At the bottom of a SCARA robot's nose a Ø20 steel quill comes out, sliding at up to 1.1 m/s and turning. We need the piece that closes the nose round it and carries the lower rubber bumper. The nose is Ø48 with its edge rounded by 4 mm, and ends in a flat Ø40 face with an M30 × 1.5 thread 10 mm deep, and a nut turns 12 mm above that face. The bumper, Ø34 with a Ø21 hole, is stuck on with its back 10 mm below the nose. When the quill overruns its top end, a collar drives the bumper upward with up to 400 N, after a knock of about 10 J, most of it from the turning drive. Yearly need: 400.

The quill runs close by, and nylon won't mark its tracks if they touch, so this is turned from PA6. The bore is 20.6 mm, which leaves 0.3 mm all round.

The head is Ø35 × 10 mm, just wider than the bumper, and puts it at the given height. A threaded neck rises 8 mm into the nose and stays 4 mm short of the turning nut. Below the thread a 2.5 mm relief lets the head seat flat; the wall there is still 3.6 mm.

The collar pushes upward, so the load goes from the head straight into the nose's face and not through the plastic thread. On the ring of contact between Ø30 and Ø34, 400 N makes about 2 MPa, which nylon bears easily. If the rubber yields 4 mm, the 10 J knock peaks near 5 kN, or 25 MPa; that is to be tested.

The part in CadQuery (millimetres):

```python
"""Nose ring."""

import cadquery as cq

LEAD_IN = 0.5
BOSS_THREAD = 30
NOSE_RING_D = 35
NOSE_RING_H = 10
NOSE_RING_THREAD = 8
QUILL_GAP = 20.6

NOSE_RING_RELIEF = 2.5
NOSE_RING = [
    # outside, with z rising
    (NOSE_RING_D / 2 - LEAD_IN, -NOSE_RING_H),
    (NOSE_RING_D / 2, -NOSE_RING_H + LEAD_IN),
    (NOSE_RING_D / 2, -LEAD_IN),
    (NOSE_RING_D / 2 - LEAD_IN, 0),
    (BOSS_THREAD / 2 - 1.1, 0),
    (BOSS_THREAD / 2 - 1.1, NOSE_RING_RELIEF),
    (BOSS_THREAD / 2, NOSE_RING_RELIEF),
    (BOSS_THREAD / 2, NOSE_RING_THREAD - 1),
    (BOSS_THREAD / 2 - 1, NOSE_RING_THREAD),
    # bore, back down
    (QUILL_GAP / 2 + LEAD_IN, NOSE_RING_THREAD),
    (QUILL_GAP / 2, NOSE_RING_THREAD - LEAD_IN),
    (QUILL_GAP / 2, -NOSE_RING_H + LEAD_IN),
    (QUILL_GAP / 2 + LEAD_IN, -NOSE_RING_H),
]

result = cq.Workplane("XZ").polyline(NOSE_RING).close().revolve(360, (0, 0, 0), (0, 1, 0))
```
